Two small ball bearings, 12 mm in the bore, sit on an encoder hub of 11.98 mm diameter, and their inner rings must be held 4 mm apart while bonding compound cures. The inner rings are about 14.9 mm outside. Around the same axis, a fixed ring of 17.5 mm bore and a wave spring of 12 N lie between the outer rings, and nothing that turns may touch them. During curing the hub is pushed home against that spring through the bearings; in service the hub turns at up to 5,000 rpm. One goes into each of 1,500 encoders a year.

Length is what matters here: it sets the gap between the inner rings, and both faces must be parallel so that the rings don't tilt as the compound sets. A ring turned from 6061 bar and faced at both ends gives this cheaply. The push during curing is only a little more than the spring's 12 N, so aluminium is strong enough.

The bore is 12.02 mm. That slides over the hub and leaves a film for the compound. The outside is 14.4 mm, smaller than the inner rings, so the spacer bears on them and never on seals or outer rings. Toward the fixed ring around it 1.55 mm stays clear. The wall is 1.2 mm. The length is 4 mm, and the ring needs no other feature.

The part in build123d (millimetres):

```python
"""Inner spacer."""

from build123d import *

BOND_PLAY = 0.02  # seats for retaining compound
ENCODER_BEARING = (12, 21, 5)  # 6801
SPACER_L = 4
INNER_SPACER = (14.4, ENCODER_BEARING[0] + BOND_PLAY, SPACER_L)


def annulus(outside, bore, z=0):
    with BuildSketch(Plane.XY.offset(z)) as sketch:
        Circle(outside / 2)
        Circle(bore / 2, mode=Mode.SUBTRACT)
    return sketch.sketch


def make_ring(outside, bore, height):
    with BuildPart() as ring:
        extrude(annulus(outside, bore), height)
    return ring.part


result = make_ring(*INNER_SPACER)
```
